If the bolt between a hydraulic ram and its sliding engine plate ever comes out, the plate must not ride up out of its guides. This block, on the plate's front face, has to catch under a fixed horizontal tie rod.

The rod is 10 mm in diameter and its axis lies 14.4 mm in front of the plate. With the plate lowered, the axis is 204.5 mm above the midpoint of the block's two screws. Normal travel is 152.4 mm; contact should come between 155 and 170 mm. The screws are M6, 44 mm apart vertically. They come through the plate from behind and stand out 11 mm. Expect salt spray. Build rate: 1,500 a year.

The rod's underside is 199.5 mm above the screws' midpoint. A block 72 mm tall reaches 36 mm up, so it touches after 163.5 mm, about 11 mm beyond normal travel. That also leaves 11 mm of metal past each screw.

The rod occupies the space from 9.4 to 19.4 mm in front of the plate. A block 19 mm deep therefore catches almost its whole diameter. It is 22 mm wide.

A plain rectangle does the job, so it is sawn from 6061-T6 bar, tapped in a jig and tumbled to take off the edges. The M6 threads are 12.5 mm deep, so the 11 mm of screw can't bottom before it clamps. The holes stay blind and the front face is unbroken.

CAD program (OpenSCAD, mm):

```openscad
// Stop block. Meets the upper tie rod if the slide is lifted with its cross bolt out. Its screwed face lies on z = 0.

$fn = 96;

BLOCK_W = 22;
BLOCK_H = 72;
BLOCK_T = 19;
BLOCK_SCREWS = [-22, 22];
BLIND_TAP = 12.5;

eps = 0.01;

// A blind tapped hole, drilled two pitches deeper than its thread.
module tapped(d, pitch, depth) {
    drill = d - pitch;
    drilled = depth + 2 * pitch;
    rotate_extrude()
        polygon([
            [0, eps],
            [d / 2, eps],
            [d / 2, -depth],
            [drill / 2, -depth],
            [drill / 2, -drilled],
            [0, -drilled - 0.3 * drill],
        ]);
}

module block() {
    difference() {
        translate([-BLOCK_W / 2, -BLOCK_H / 2, -BLOCK_T])
            cube([BLOCK_W, BLOCK_H, BLOCK_T]);
        for (y = BLOCK_SCREWS)
            translate([0, y, 0])
                tapped(6, 1, BLIND_TAP);
    }
}

block();
```
